- Inside a switch unit, this part carries the motion of the switch's swinging bail down to a slide that locks the unit to its busway.
- Datum: its own pivot, a 6 mm shoulder with 3.4 mm of length free for this part.
- Above: an 8 mm pin on the bail swings 20° each way on a 33 mm radius, about a point 48 mm above the pivot. It is 81 mm from the pivot at mid-travel and 79.8 at the ends.
- Below: an 8 mm pin on the slide runs in a straight line that passes 47 mm under the pivot. It must travel 13.4 mm.
- Chassis: the part crosses a window 28 mm wide, 11 to 12.5 mm below the pivot.
- Assembly is blind: the part is lowered onto the slide's pin, and the bail's pin later comes down from above.
- Load: the slide's friction. If the unit is not fully home, the busway blocks the slide, and the lever must then hold the switch's handle against a hand's 150 N. Through the arms of handle and bail that is 150 x 130 / 57 x 113 / 33 = 1,170 N at the upper pin. Greased, indoor.
- 2,000 a year.

The two pins set the ratio. The bail's pin moves 2 x 33 sin 20° = 22.6 mm sideways, and arms of 79 and 47 mm turn that into 22.6 x 47 / 79 = 13.4 mm at the slide.

Neither pin stays at a fixed distance: the upper one shifts by 1.2 mm and the lower by 0.5. Round holes would jam, so both ends are open forks, 8.2 mm wide for the 8 mm pins. Open ends also suit the blind assembly, and their mouths flare to 14 mm to catch a pin that is off line.

The lever is a straight bar, 142 x 18 mm. It leans 8° each way and still clears the chassis window by about 3 mm a side. The pivot hole is 6.2 mm.

It is flat, so laser cutting 6 mm S355 makes it complete, without a die. That thickness leaves 0.4 mm of end play on a shoulder with 6.4 mm free. Zinc plating and grease keep it free.

A blocked slide sets the thickness. 1,170 N on the 81 mm arm is 95 N m at the pivot, where an 18 x 3 mm section less its hole has a modulus of 155 mm³. That would give 610 MPa, and S355 yields at 355. At 6 mm the modulus is 311 mm³ and the stress 305 MPa. The lever grows on the side away from the bail, whose hub screws end 1 mm from its face.

The pivot's designer is asked for 6.4 mm of free shoulder instead of 3.4, and for a pivot that bears 3.2 kN. Held at one end only, a 6 mm shoulder would see at least 480 MPa, so it is to be held at both. The bail's pin must bear 1.2 kN at 14 mm from the bail, and the slide's pin 2 kN at 9 mm from its root. That bends the 8 mm pins to 320 and 360 MPa, so their designers are asked for steel that yields above 400.

CAD program (CadQuery, mm):

```python
"""Interlock lever."""

import cadquery as cq

LEVER_T = 6  # at 3 it would bend when the busway blocks the slide
SIDES = (-1, 1)
AXIS_Y = 120
PIN_D = 8
LEVER_Y = 72
DRIVER_Y = 25
BAIL_R = 33

up, down, w = AXIS_Y + BAIL_R - LEVER_Y, DRIVER_Y - LEVER_Y, PIN_D + 0.2

lever = (
    cq.Workplane("XY")
    .center(0, (up + down) / 2)
    .rect(18, up - down + 14)
    .extrude(LEVER_T)
    .edges("|Z")
    .fillet(1)
    .cut(cq.Workplane("XY").circle(6.2 / 2).extrude(LEVER_T))
)

for s, pin in zip(SIDES, (down, up)):  # forks with flared mouths
    slot = (
        cq.Workplane("XY")
        .center(0, pin + s * 5)
        .slot2D(14 + w, w, 90)
        .extrude(LEVER_T)
    )
    mouth = (
        cq.Workplane("XY")
        .polyline([
            (-7, pin + s * 7),
            (-w / 2, pin + s * 3),
            (w / 2, pin + s * 3),
            (7, pin + s * 7),
        ])
        .close()
        .extrude(LEVER_T)
    )
    lever = lever.cut(slot).cut(mouth)

result = lever
```
